- Job: body and guide housing of a 240 mm long linear axis; 600 a year, indoors.
- Datum: centre of the underside at the motor end; x along, y across, z up.
- Bed: M5 bolts from below at x 25, 125, 200, y ±22; 5 mm pins at x 50 and 100, y 22.
- Two hardened rails, 6.6 high and 3.7 deep, front faces at y ±14, centred at z 8.2. Each takes 400 N up or down.
- Slider inside: 27.2 wide from z 5, with a 20 wide neck above z 40.7; its table runs above z 46.7.
- End plates: M3 at y ±21.5, z 6 and 15.5; 2.5 mm pins at y ±22.5, z 11.
- Inner stops: M3 side screws at x 6 and 234, z 26.
- Sensors on either side: M3 square nuts, 5.5 wide, at z 41.5, anywhere along x.
- Magnet strips 2 × 1 in the top, z 46, at y ±12.7.
- Cable tray: M3 at x 80 and 100, y −26, z 17.

Several of these interfaces run the full length, so an extrusion in 6063-T6 gives them in one section: T-slots, magnet grooves, and a ledge 20 mm high on each side for the bed bolts. The section is 52 mm wide and 46 mm high, with 3 mm walls at the waist and a 4.5 mm floor.

An extruded groove cannot hold a press fit, so the rail grooves are milled. They are 6.57 mm high for the 6.6 mm rail. Their lips are rolled over the rail's front edges to lock it. The model shows the lips as rolled, which leaves a mouth 5.77 mm high; the grooves are milled open to their full 6.57 mm, and the rails pressed in, before that. The groove floor backs the rail against the outward push of the balls.

The top opening is 21 mm wide, 0.5 mm clear of the neck on each side. The bed holes are threaded M5 for 13 mm and go on through at 4.4 mm, so M4 bolts can also come from above. Anodising finishes the base.

The hole for the bed pin at x 50 is round and 5.02 mm wide, and locates the base. The one at x 100 is a slot along x, 5.02 mm wide and 5.62 mm long, and only keeps the base from turning. Two round holes of 5.00 mm would leave no clearance on a 5 mm pin and no room for an error in the 50 mm pitch, so the base might not go down on both pins. The slot gives the second pin 0.31 mm each way along x.

The model, in CadQuery:

```python
"""X base."""

import cadquery as cq

BASE_LONG = 240
CAP_LONG = 10
LEDGE = 20
FLOOR = 4.5
BAND = (4.5, 15)                # sunk band along each side
MOUNT_AT = (25, 125, 200)
MOUNT_DOWEL_AT = (50, 100)
END_SCREW_Z = (6, 15.5)
END_DOWEL, END_DOWEL_Z = 2.5, 11
DOWEL_PRESS, DOWEL_SLIP = 0.02, 0.02
DOWEL_SLOT = 0.6                        # the second dowel of a pair enters a slot that is so much longer than wide
SLOT_MOUTH, SLOT_WIDE, SLOT_LIP, SLOT_DEEP = 3.4, 5.7, 1.2, 4.1     # T-slot for DIN 562 M3 nuts
MAGNET_WIDE, MAGNET_DEEP = 2, 1
RAIL_PRESS, RAIL_LEAD = 0.03, 0.4               # a rail's fit in its groove; its chamfers lead it in, and take the lips that lock it
CLAMP_SCREW_AT = 6

half = 26           # half the base's width
high = 46
room = 14           # half the width inside
race_z, race_high, race_thick = 8.2, 6.6, 3.7
mount_y, thread, thread_deep, through, dowel = 22, 5, 13, 4.4, 5   # the base's holes: half pitch across, thread, its depth, through hole, dowel
block_screw_z = 26

waist = room + 3
head = room + 4.5
opening = room - 3.5
slot_z = high - 4.5
magnet_y = room - 1.3
end_screw_y = half - 4.5

X_TRAY_SCREWS = (150, 170)
X_TRAY_SCREW_Z = 17
PITCH = {3: 0.5}
CORE = {3: 2.5}
CLEAR = {3: 3.4}
LEAD_IN = 0.3
BOTH = (1, -1)


def rail_seat():
    """The groove for a rail: its floor, and its lower and upper flank"""
    half_high = (race_high - RAIL_PRESS) / 2
    return room + race_thick, race_z - half_high, race_z + half_high


def base_half_section():
    lip, back = head - SLOT_LIP, head - SLOT_DEEP
    floor, rail_low, rail_high = rail_seat()
    rail_lip = room + RAIL_LEAD
    return [
        (half - 0.5, 0), (half, 0.5),
        (half, BAND[0]), (half - 0.4, BAND[0] + 0.4), (half - 0.4, BAND[1] - 0.4), (half, BAND[1]),
        (half, LEDGE - 0.8), (half - 0.8, LEDGE), (waist, LEDGE), (waist, high - 9.3), (head, high - 8.6),
        # T-slot
        (head, slot_z - SLOT_MOUTH / 2), (lip, slot_z - SLOT_MOUTH / 2),
        (lip, slot_z - SLOT_WIDE / 2), (back, slot_z - SLOT_WIDE / 2),
        (back, slot_z + SLOT_WIDE / 2), (lip, slot_z + SLOT_WIDE / 2),
        (lip, slot_z + SLOT_MOUTH / 2), (head, slot_z + SLOT_MOUTH / 2),
        (head, high - 0.6), (head - 0.6, high),
        # magnet groove
        (magnet_y + MAGNET_WIDE / 2, high), (magnet_y + MAGNET_WIDE / 2, high - MAGNET_DEEP),
        (magnet_y - MAGNET_WIDE / 2, high - MAGNET_DEEP), (magnet_y - MAGNET_WIDE / 2, high),
        (opening, high), (opening, high - 5), (room, high - 8.5),
        # rail groove
        (room, rail_high - RAIL_LEAD), (rail_lip, rail_high), (floor, rail_high),
        (floor, rail_low), (rail_lip, rail_low), (room, rail_low + RAIL_LEAD),
        (room, FLOOR),
    ]


section = base_half_section()
body = (
    cq.Workplane("YZ")
    .polyline(section + [(-y, z) for y, z in section[::-1]])
    .close()
    .extrude(BASE_LONG)
)

# A base is bolted from below by its threads; bolts from above, through the holes,
# go in with the sensor brackets slid aside.
mounts = [(s * mount_y, x) for x in MOUNT_AT for s in BOTH]
body = (
    body.copyWorkplane(cq.Workplane("YX"))
    .pushPoints(mounts)
    .hole(through)
    .pushPoints(mounts)
    .hole(thread, thread_deep)
)

# What slips over two dowels: a hole locates it, and a slot that points at the hole clocks it
dowel_hole, dowel_deep = dowel + DOWEL_SLIP, 6.5
hole_x, slot_x = MOUNT_DOWEL_AT
body = (
    body.pushPoints([(mount_y, hole_x)])
    .cskHole(dowel_hole, dowel_hole + 2 * LEAD_IN, 90, dowel_deep)
    .pushPoints([(mount_y, hole_x)])
    .hole(dowel_hole - 0.2, dowel_deep + 0.6)
    .pushPoints([(mount_y, slot_x)])
    .slot2D(dowel_hole + DOWEL_SLOT, dowel_hole, 90)
    .cutBlind(-dowel_deep)
)
slot_mouth = cq.selectors.BoxSelector(
    (slot_x - 4, mount_y - 3, -0.1), (slot_x + 4, mount_y + 3, 0.1), boundingbox=True
)
body = body.edges(slot_mouth).chamfer(LEAD_IN)

# end threads and end dowels
end_screws = [(s * end_screw_y, z) for s in BOTH for z in END_SCREW_Z]
end_dowels = [(s * (end_screw_y + 1), END_DOWEL_Z) for s in BOTH]
end_dowel_hole = END_DOWEL - DOWEL_PRESS
for x, way in ((0, -1), (BASE_LONG, 1)):
    end = cq.Workplane(cq.Plane(origin=(x, 0, 0), xDir=(0, way, 0), normal=(way, 0, 0)))
    body = (
        body.copyWorkplane(end)
        .pushPoints(end_screws)
        .hole(3, 9)
        .pushPoints(end_screws)
        .hole(CORE[3], 9 + 3 * PITCH[3])
        .pushPoints(end_dowels)
        .cskHole(end_dowel_hole, end_dowel_hole + 2 * LEAD_IN, 90, 4)
    )

# block screws, through both walls
body = (
    body.copyWorkplane(cq.Workplane("XZ", origin=(0, -waist, 0)))
    .pushPoints([(x, block_screw_z) for x in (CLAMP_SCREW_AT, BASE_LONG - CLAMP_SCREW_AT)])
    .hole(CLEAR[3])
)

# tray threads
tray_screws = [(CAP_LONG + BASE_LONG - y, X_TRAY_SCREW_Z) for y in X_TRAY_SCREWS]
body = (
    body.copyWorkplane(cq.Workplane("XZ", origin=(0, -half, 0)))
    .pushPoints(tray_screws)
    .hole(3, 7)
    .pushPoints(tray_screws)
    .hole(CORE[3], 7 + 3 * PITCH[3])
)

result = body
```
